- This arm carries the front right motor of a racing quadcopter, as seen from the front.
- Datum: middle of the board stack; X right, Y toward the tail. Motor axis at (92, −44.5): four M3 screws on a 16 mm circle, an 8 mm opening for the shaft's clip, and a can 28 mm across that needs guarding from bumps at the outer front.
- The root lies on a flat plate. An M3 screw comes up at (12.6, −37.6) into a 5 mm standoff, whose end is 5 mm above the plate.
- A second M3 screw, at (20, −28), enters a broaching nut: teeth 4.68 mm across, flange 5.56 × 1.5, to lie flush on top.
- The left arm meets this one at X 0. It has a dovetail socket centred on Y −37.2: 2.47 mm wide at the mouth, 5.53 at the bottom, 4.2 deep, corner radius 1.2.
- Loads: 12 N upward at the motor; 100 N in a crash.
- Cheap enough to be a spare; no carbon or glass laminate can be cut. 1,200 a year.

The standoff fixes the thickness at 5 mm. Phenolic laminate of that thickness is cheap and can be routed in-house.

An 8.5 mm wide shank has a section modulus of 35 mm³ after its chamfers. With 64 mm from the motor to the root's blend, thrust gives 12 × 64/35 = 22 MPa, which is easily borne. The 100 N crash gives 183 MPa, and the arm breaks. That is accepted for a cheap spare.

At the motor, the shank widens into a pad with a horn at the outer front. The horn reaches about 20 mm from the axis, past the can's 14 mm, and takes a bump from that side.

The root ends in a dovetail tongue with 0.05 mm of play in the socket. A chamfer on its lower edge leads it in from above; its upper edge stays square, so the joint closes neatly.

The nut has a 4.2 mm hole for its teeth to cut into, and a 5.8 × 1.5 mm seat that sinks the flange flush. The inner screw has a close 3.1 mm hole.

The model, in build123d:

```python
"""Front arm right. The origin is on the motor's axis, at the arm's underside; X runs outward along the arm, turned 10 degrees from the frame's X toward the nose."""

from math import cos, radians, sin, tan
from build123d import *

ARM_T = 5
EDGE_CHAMFER = 0.3
M3_CLEAR = 3.2
M3_CLOSE = 3.1  # for the arm screws, which locate the dovetailed pairs
NUT_FLANGE_T = 1.5
NUT_HOLE_D, NUT_SEAT_D = 4.2, 5.8
FRONT_MOTOR, FRONT_SWEEP = (92, -44.5), -10
ROOT_POST_X, ROOT_POST_Y = 12.6, 37.6
ROOT_NUT_X, ROOT_NUT_Y = 20, 28
MOTOR_PCD, SHAFT_HOLE_D = 16, 8  # motor base, 4 x M3 on a 16 circle
SHANK_HALF, SHANK_BLEND_R = 4.25, 4.5
ROOT_GAP = 0.025  # each arm's half of the play in the joint
ROOT_INNER_Y = 33.2
DOVETAIL_Y, DOVETAIL_NECK, DOVETAIL_L = 37.2, 2.4, 4.2  # locks each right root into the left one
DOVETAIL_ANGLE, DOVETAIL_R = 20, 1.2
MOTOR_PAD = [  # along the arm from the motor's axis; the horn is listed toward +y, and end = -1 turns it to -y, toward the nose
    (-15.5, -SHANK_HALF, 6), (-9.8, -8.5, 2), (7.9, -8.5, 2), (10.8, -5, 2), (12.2, 3.7, 2.5),
    (18.7, 9.7, 1), (13.9, 12.1, 1.5), (-10.3, 8.1, 2), (-15.5, SHANK_HALF, 6)]
FRONT_SHANK = (65.5, 66.3)  # from the motor to where the root flares: horn side, other side
FRONT_ROOT = (  # from the horn side to the joint, and from the joint round to the other side
    [(13, -44.3, 3), (7.8, -44.3, 3), (3.8, -41.1, 4), (ROOT_GAP, -41.1, 0)],
    [(ROOT_GAP, -ROOT_INNER_Y, 0), (7, -ROOT_INNER_Y, 3), (15.8, -23.1, 2), (24, -24.1, 1.5)])


def outline(corners, radius=0):
    """A polygon with rounded corners; a corner is (x, y) or (x, y, its own radius)."""
    corners = [c for c in corners if c[0] or len(c) == 2 or c[2]]
    if sum(a[0] * b[1] - a[1] * b[0] for a, b in zip(corners, corners[1:] + corners[:1])) < 0:
        corners = corners[::-1]
    points, radii, ends = [Vector(c[:2]) for c in corners], [c[2] if len(c) > 2 else radius for c in corners], []
    for k, (at, r) in enumerate(zip(points, radii)):
        back, on = (points[k - 1] - at).normalized(), (points[(k + 1) % len(points)] - at).normalized()
        half = radians(back.get_angle(on)) / 2
        ends.append((at + back * r / tan(half), at + (back + on).normalized() * (r / sin(half) - r), at + on * r / tan(half)))
    edges = []
    for k, r in enumerate(radii):
        edges.append(Edge.make_line(ends[k - 1][2], ends[k][0]))
        if r:
            edges.append(Edge.make_three_point_arc(*ends[k]))
    return Face(Wire(edges))


def on_arm(motor, sweep, x, y):
    """A place on the frame, measured along a right arm from its motor, and across it."""
    c, s, dx, dy = cos(radians(sweep)), sin(radians(sweep)), x - motor[0], y - motor[1]
    return dx * c + dy * s, dy * c - dx * s


def rim(part, face=-1):
    """The outer edges of a plate's upper face, or with face=0 of its underside."""
    return part.faces().filter_by(Plane.XY).sort_by(Axis.Z)[face].outer_wire().edges()


def dovetail(end, socket):
    """Corners of a root's tongue, or of its socket, from the horn side inward."""
    way, slope = 1 if socket else -1, tan(radians(DOVETAIL_ANGLE))
    neck = DOVETAIL_NECK / 2 + way * ROOT_GAP * (slope + 1 / cos(radians(DOVETAIL_ANGLE)))
    head, tip = neck + DOVETAIL_L * slope, ROOT_GAP + way * DOVETAIL_L
    return [(x, end * (DOVETAIL_Y + v), DOVETAIL_R) for x, v in ((ROOT_GAP, neck), (tip, head), (tip, -head), (ROOT_GAP, -neck))]


motor = FRONT_MOTOR
sweep = FRONT_SWEEP
end = -1
shank = FRONT_SHANK
root = FRONT_ROOT
socket = False

blade = [(-shank[1], -SHANK_HALF, SHANK_BLEND_R), *MOTOR_PAD, (-shank[0], SHANK_HALF, SHANK_BLEND_R)]
foot = [*root[0], *dovetail(end, socket), *root[1]]
corners = [(u, end * v, r) for u, v, r in blade] + [(*on_arm(motor, sweep, x, y), r) for x, y, r in foot]
joint = Plane((*on_arm(motor, sweep, ROOT_GAP, end * DOVETAIL_Y), 0), x_dir=Vector(1, 0, 0).rotate(Axis.Z, -sweep))

def is_free(edge):
    """The joint keeps its square upper edge, so that it closes to a hairline."""
    at = joint.to_local_coords(edge @ 0.5)
    return at.X > DOVETAIL_L + ROOT_GAP or (at.X > ROOT_GAP and abs(at.Y) > DOVETAIL_NECK + DOVETAIL_R)

with BuildPart() as piece:
    extrude(outline(corners), ARM_T)
    chamfer(rim(piece).filter_by(is_free), EDGE_CHAMFER)
    chamfer(rim(piece, face=0), EDGE_CHAMFER)  # also leads the dovetail in
    Hole(SHAFT_HOLE_D / 2)
    with PolarLocations(MOTOR_PCD / 2, 4, start_angle=45):
        Hole(M3_CLEAR / 2)
    with Locations((*on_arm(motor, sweep, ROOT_NUT_X, end * ROOT_NUT_Y), ARM_T)):
        CounterBoreHole(NUT_HOLE_D / 2, NUT_SEAT_D / 2, NUT_FLANGE_T)
    with Locations(on_arm(motor, sweep, ROOT_POST_X, end * ROOT_POST_Y)):
        Hole(M3_CLOSE / 2)

result = piece.part
```
